Design the front end block of a 10 bar air cylinder. Datum: the face where the tube seats, z toward the tube.

- Tube: 25.4 mm bore, 32 outside.
- Four tie rods, 8-32 on a 26.2 mm square, enter 8 mm from the tube side.
- The slide's frame meets the block at z = −19, with a 16 H7 centring bore. Four 8-32 screws on the same square reach 7.9 mm in from there.
- A 7.9 mm rod passes through. It needs a bronze sleeve (12.75 mm diameter × 9.5) and, ahead of it, a seal (11.1 × 3.2) whose 9.5 mm wiper reaches 1.5 mm further.
- A urethane washer, 12.7 × 19.05 × 6.35 mm, stops the piston at z = 6.5.
- An O-ring, 21.95 × 1.78, seals the tube.
- One 1/8 NPT port faces up and must feed the whole piston face.

The washer passes on shocks of 4.3 kN. The slot around the block is 47.6 mm wide, and the machine lies 19.05 below the axis. 1,500 a year.

Rod bearing, seal and tube must share one axis, so I turn the spigot, washer pocket, sleeve seat and seal gland in one chucking. The blank is 35 mm square 6061-T6 bar, which leaves corners for the screws. The port is milled and tapped afterwards.

The four holes are tapped right through. Tie rods and frame screws share them, with 3.1 mm between their tips.

A 25.3 mm spigot, 4.5 long, carries the O-ring in a 22.6 mm groove: 1.4 mm of room for a 1.78 cord, or 21% squeeze. The washer sits in a dovetail pocket, 18.4 mm at the throat and 19.05 at the floor, so it holds itself. A 3 mm slot under it lets air out over the piston face.

In front, a 15.92 mm nose centres the block. Its 9.8 mm lip holds the seal and lets the wiper through.

The port opens into a 13.5 mm room round the rod. Only 1.2 mm of wall stands between its thread and the tube face, so fittings need care.

CAD program (OpenSCAD, mm):

```openscad
// Head.

$fn = 96;

TIE_THREAD = 4.17;
PORT_THREAD = 10.24;
PORT_DRILL = 9.1;  // the smallest hole that the mill taps to this size; the standard's 8.7 gives fuller crests, and compound fills the difference
LEAD_IN = 0.4;  // chamfer on the ends of spigot and nose, and at the mouths of the washer's pocket and the sleeve's seat
EDGE = 0.3;  // chamfer at the mouths of the seal gland and the 8-32 holes
PILOT_BORE = 16;  // H7, in the slide's frame; takes the nose
BORE = 25.4;  // 1 in
BLOCK = 35;
BLOCK_R = 0.8;
HEAD_L = 19;
TIE_SQUARE = 26.2;
SPIGOT_D = BORE - 0.1;
SPIGOT_L = 4.5;
RING_GROOVE_D = 22.6;
RING_GROOVE_W = 2.5;
BUMPER_OD = 19.05;
BUMPER_T = 6.35;
BUMPER_PROUD = 2;  // it gives 0.8 on a working stroke, and takes 6 J before the piston meets metal
POCKET_D = BUMPER_OD;  // at its floor
POCKET_DEPTH = BUMPER_T - BUMPER_PROUD;
POCKET_THROAT = 18.4;  // the pocket is a dovetail, and the bumper swells out behind its throat
AIR_SLOT_L = 21;  // lets air round the bumper and over the whole piston
AIR_SLOT_W = 3;
AIR_SLOT_DEPTH = POCKET_DEPTH + 0.8;
PORT_BACK = 6.35;  // from the end of the tube
PORT_MOUTH = 10.5;
PORT_THREAD_L = 10;  // to the tip of a short-projection taper tap: 8.1 of full thread, where a fitting needs 6.9 and a turn of tolerance
HEAD_PORT_DEPTH = 14;  // opens into the room round the rod
NOSE_D = PILOT_BORE - 0.08;  // a slip fit that centres the cylinder in the frame
NOSE_L = 7;
LIP_D = 9.8;  // holds the rod seal in; the wiper stands out through it, and a worn seal is hooked out this way
LIP_L = 1;
GLAND_D = 11.1;
GLAND_L = 3.5;
ROD_BUSH_SEAT = 12.7;  // 5/16 x 1/2 x 3/8 in sleeve bearing, which ends short of the port
ROD_BUSH_L = 9.5;
AIR_ROOM_D = 13.5;  // round the rod behind the bushing, which passes the port's edge without touching it
TIE_PLACES = [for (p = [[-1, -1], [1, -1], [1, 1], [-1, 1]]) p * TIE_SQUARE / 2];

nose_end = -HEAD_L - NOSE_L;
seat_floor = nose_end + LIP_L + GLAND_L;
seat_mouth = seat_floor + ROD_BUSH_L + LEAD_IN;
eps = 0.01;

// A flat-bottomed hole with a 90 degree lead-in, down from the origin.
module chamfered_hole(d, depth, lead_in = LEAD_IN) {
    rotate_extrude()
        polygon([
            [0, -depth],
            [d / 2, -depth],
            [d / 2, -lead_in],
            [d / 2 + lead_in + eps, eps],
            [0, eps]
        ]);
}

module block() {
    translate([0, 0, -HEAD_L])
        linear_extrude(HEAD_L)
            offset(r = BLOCK_R)
                square(BLOCK - 2 * BLOCK_R, center = true);
}

// Spigot with its O-ring groove, and the nose that centres the cylinder in the body
module spigot_and_nose() {
    groove_low = (SPIGOT_L - RING_GROOVE_W) / 2;
    groove_high = (SPIGOT_L + RING_GROOVE_W) / 2;
    rotate_extrude()
        polygon([
            [0, nose_end],
            [NOSE_D / 2 - LEAD_IN, nose_end],
            [NOSE_D / 2, nose_end + LEAD_IN],
            [NOSE_D / 2, -HEAD_L / 2],
            [SPIGOT_D / 2, -HEAD_L / 2],
            [SPIGOT_D / 2, groove_low],
            [RING_GROOVE_D / 2, groove_low],
            [RING_GROOVE_D / 2, groove_high],
            [SPIGOT_D / 2, groove_high],
            [SPIGOT_D / 2, SPIGOT_L - LEAD_IN],
            [SPIGOT_D / 2 - LEAD_IN, SPIGOT_L],
            [0, SPIGOT_L]
        ]);
}

// Lip, seal gland, bushing seat, air room and the bumper's pocket
module rod_bore() {
    pocket_floor = SPIGOT_L - POCKET_DEPTH;
    rotate_extrude()
        polygon([
            [0, nose_end - eps],
            [LIP_D / 2, nose_end - eps],
            [LIP_D / 2, nose_end + LIP_L],
            [GLAND_D / 2, nose_end + LIP_L],
            [GLAND_D / 2, seat_floor - EDGE],
            [GLAND_D / 2 + EDGE, seat_floor],
            [ROD_BUSH_SEAT / 2, seat_floor],
            [ROD_BUSH_SEAT / 2, seat_mouth - LEAD_IN],
            [AIR_ROOM_D / 2, seat_mouth],
            [AIR_ROOM_D / 2, pocket_floor],
            [POCKET_D / 2, pocket_floor],
            [POCKET_THROAT / 2, SPIGOT_L - LEAD_IN],
            [POCKET_THROAT / 2 + LEAD_IN + eps, SPIGOT_L + eps],
            [0, SPIGOT_L + eps]
        ]);
}

module air_slot() {
    translate([0, 0, SPIGOT_L - AIR_SLOT_DEPTH])
        linear_extrude(AIR_SLOT_DEPTH + eps)
            hull()
                for (side = [-1, 1])
                    translate([side * (AIR_SLOT_L - AIR_SLOT_W) / 2, 0])
                        circle(d = AIR_SLOT_W);
}

// 1/8 NPT port
module port() {
    translate([0, BLOCK / 2, -PORT_BACK])
        rotate([-90, 0, 0]) {
            translate([0, 0, -HEAD_PORT_DEPTH])
                cylinder(d = PORT_DRILL, h = HEAD_PORT_DEPTH);
            chamfered_hole(PORT_THREAD, PORT_THREAD_L, (PORT_MOUTH - PORT_THREAD) / 2);
        }
}

// Tapped through: tie rods from behind, cylinder screws from the front
module tie_holes() {
    for (place = TIE_PLACES)
        translate(place) {
            chamfered_hole(TIE_THREAD, HEAD_L, EDGE);
            translate([0, 0, -HEAD_L])
                mirror([0, 0, 1])
                    chamfered_hole(TIE_THREAD, HEAD_L, EDGE);
        }
}

// Origin in the face that the tube seats on; the spigot points to +z, the port to +y.
difference() {
    union() {
        block();
        spigot_and_nose();
    }
    rod_bore();
    air_slot();
    port();
    tie_holes();
}
```
